A hand-worked latch keeps a hanging glass pane upright by hooking behind a cross pin. Design that pin. Datum: the middle plane of the block that carries it.

- The block is steel, 56 mm wide; its bore can be made to suit. The pin must stay put without screws.
- Two latch plates, 6 mm thick, hook on the pin's ends. They lie from 38.8 to 44.8 mm on each side of the datum.
- The latch pulls with 8.5 kN, shared by both plates, square to the pin.
- The plates ride over the pin each time the latch shuts. They are of 450 HB wear steel.
- Outdoors, in rain.
- Yearly need: 120.

The pin is a short cantilever on each side. Half the pull, 4.3 kN, acts 13.8 mm outside the block, which makes 59 N·m. At 16 mm diameter that is 147 MPa, well within 42CrMo4 bought hardened and tempered. Such bar needs no heat treatment after turning, and the riding plates wear it less than mild steel.

It is 94 mm long, so each end passes its latch plate by 2.2 mm. The diameter is 0.03 mm over the reamed bore's, and this press fit alone holds it. Both ends taper over 1.5 mm, which starts the pin in the bore and still leaves the full diameter under the plates. The surface is blackened, which hardly changes the fit. Blackening holds off rust only while it is oiled, so in rain the pin's ends must be oiled after pressing and again whenever they look dry.

The part in build123d (millimetres):

```python
"""Catch pin."""

from build123d import *

PIN_PRESS = 0.03
CATCH_D = 16
CATCH_L = 94


def outline(corners, plane=Plane.XY):
    """A face through corners (x, y), or (x, y, radius) where it is rounded."""
    if sum(a[0] * b[1] - b[0] * a[1] for a, b in zip(corners, corners[1:] + corners[:1])) < 0:
        corners = corners[::-1]
    with BuildSketch(plane) as face:
        Polygon(*[c[:2] for c in corners], align=None)
        for c in corners:
            if len(c) > 2:
                fillet(face.vertices().sort_by_distance((c[0], c[1], 0))[0], c[2])
    return face.sketch


def half_section(corners):
    """Corners (radius, z) of a round piece."""
    return outline(corners, Plane.XZ)


def cross_pin(d, length):
    r, z = (d + PIN_PRESS) / 2, length / 2
    return [(r - 0.5, z), (r, z - 1.5), (r, 1.5 - z), (r - 0.5, -z)]


CATCH_PIN = cross_pin(CATCH_D, CATCH_L)
profile = [(0, CATCH_L / 2), *CATCH_PIN, (0, -CATCH_L / 2)]

with BuildPart() as piece:
    revolve(half_section(profile), Axis.Z)

result = piece.part
```
